- Joins the two rails of a microplate carrier to its guide block and drive belt.
- Datum: centre of the guide block's top, y rearward, carrier fully out.
- Guide block: 20 x 40 mm, M3 threads at 15 x 16 mm.
- Rails: inner faces at x = ±49, ending at y = -1, z = -4 to 7.5.
- Lifting fork: with the carrier's rear nest over it, rises ahead of y = -58 from the moved guide block, out to x = ±44.
- Belt: its back runs at x = 25.8, z = -8 to -2. A toothed clamp, 6.6 mm long, grips it from inside at y = -5.
- Idler screw: 5.7 mm head at x = 20, y = -16 ± 1.5, up to z = 1.2.
- Motor pulley: 13 mm hub at x = 20, y = 303, up to z = 5.
- Home switch: 4 mm slot at x = -20, floor at z = -7.5.
- Stops: 3 mm pins at x = -20, 308 mm apart, tops at z = -4, for 297 mm of travel.
- Load: a jammed arm presses 60 N at y = -193.
- Wiped with ethanol; 500 a year.

One milled piece of 6061-T6 keeps rails, belt jaw and switch flag in fixed relation. Its body is a 6 mm plate on the guide block.

- **Ears:** 9 mm wide, they run 24 mm forward along the rails, so each rail is held over 45 mm. They end 12 mm short of the fork.
- **Belt jaw:** a 5 mm thick lug stands behind the belt, and the clamp presses the belt against it.
- **Notch:** 12 mm wide and open to the front, it lets the idler's screw head in when the carrier is fully out.
- **Flag:** 2 mm thick, with 1 mm each side in the switch's slot. It also meets the stop pins, so its length follows: 308 - 3 - 297 = 8 mm.
- **Rear step:** right of x = 12.5 the plate ends at y = -1, so it stops 0.5 mm short of the motor pulley's hub when the carrier is fully in.

The weak place is behind the notch, where a strip of 10 x 6 mm is also pierced by the clamp's screw. In a jam one rail twists it with 30 N x 187 mm = 5.6 N m. That needs a test.

CAD program (OpenSCAD, mm):

```openscad
// Carrier bridge. The brief's datum, the centre of the guide block's top, is at [0, 12, 125] here.

$fn = 96;
eps = 0.01;

NEST_L = 128.4;
SHEET = 1.5;
PLATE_T = 6;
SPINE_Z = 109;
DECK_Z = SPINE_Z + PLATE_T;
GUIDE_H = 10;
BELT_W = 6;
BELT_T = 1.4;
SMALL_R = 4.4;
BELT_X = 20;
BELT_Z = 120;
CLAMP_Y = 7;
CARRIER_BLOCK_Y = 12;
FLAG_X = -20;
FLAG_YS = [20, 28];
BRIDGE_Z = DECK_Z + GUIDE_H;
BRIDGE_T = 6;
BRIDGE_Y = 11;
RAIL_X = 49;
EAR_X = 40;
EAR_Y = -34;
SIDES = [1, -1];

SCREW_D = 3;
CLEARANCE = 3.4;
HEAD_R = 3.4;
SUNK = 0.5;
INNER_R = 3.5;

jaw = BELT_X + SMALL_R + BELT_T;

// A hole that goes down from the seat of a screw's head.
module bore(d, depth) {
    translate([0, 0, -depth]) cylinder(d = d, h = depth + eps);
}

// A clearance hole with its countersink, sunk below the surface.
module countersunk(depth) {
    bore(CLEARANCE, depth);
    translate([0, 0, -HEAD_R])
        cylinder(r1 = 0, r2 = HEAD_R + SUNK + eps, h = HEAD_R + SUNK + eps);
}

module block(xs, ys, zs) {
    translate([xs[0], ys[0], zs[0]])
        cube([xs[1] - xs[0], ys[1] - ys[0], zs[1] - zs[0]]);
}

module outline() {
    offset(r = -INNER_R) offset(delta = INNER_R)
        polygon([
            [-RAIL_X, EAR_Y], [-EAR_X, EAR_Y], [-EAR_X, -10],
            [BELT_X - 6, -10], [BELT_X - 6, 1], [BELT_X + 6, 1], [BELT_X + 6, -10],
            [EAR_X, -10], [EAR_X, EAR_Y], [RAIL_X, EAR_Y], [RAIL_X, BRIDGE_Y],
            [12.5, BRIDGE_Y], [12.5, FLAG_YS[1]], [-24, FLAG_YS[1]],
            [-24, BRIDGE_Y], [-RAIL_X, BRIDGE_Y]
        ]);
}

difference() {
    union() {
        translate([0, 0, BRIDGE_Z]) linear_extrude(BRIDGE_T) outline();
        // backs the belt at its clamp
        block([jaw, jaw + 5], [2 * CLAMP_Y - BRIDGE_Y, BRIDGE_Y], [BELT_Z - BELT_W / 2, BRIDGE_Z + eps]);
        block([FLAG_X - 1, FLAG_X + 1], FLAG_YS, [DECK_Z + 3.5, BRIDGE_Z + eps]);
    }

    // bridge
    for (i = SIDES, j = SIDES)
        translate([i * 15 / 2, CARRIER_BLOCK_Y + j * 16 / 2, BRIDGE_Z + BRIDGE_T - SUNK])
            countersunk(8);

    // ears
    for (s = SIDES)
        translate([s * EAR_X, EAR_Y + 5, BRIDGE_Z + 3])
            rotate([0, -s * 90, 0]) bore(CLEARANCE, 16);

    // belt clamp
    translate([BELT_X + 0.5, CLAMP_Y, BRIDGE_Z + BRIDGE_T]) bore(CLEARANCE, 12);

    // rails, tapped past the screws' tips
    for (s = SIDES, y = [-5, 6])
        translate([s * (NEST_L / 2 + SHEET), y, BRIDGE_Z + 3])
            rotate([0, s * 90, 0]) bore(SCREW_D, 25 + 2);
}
```
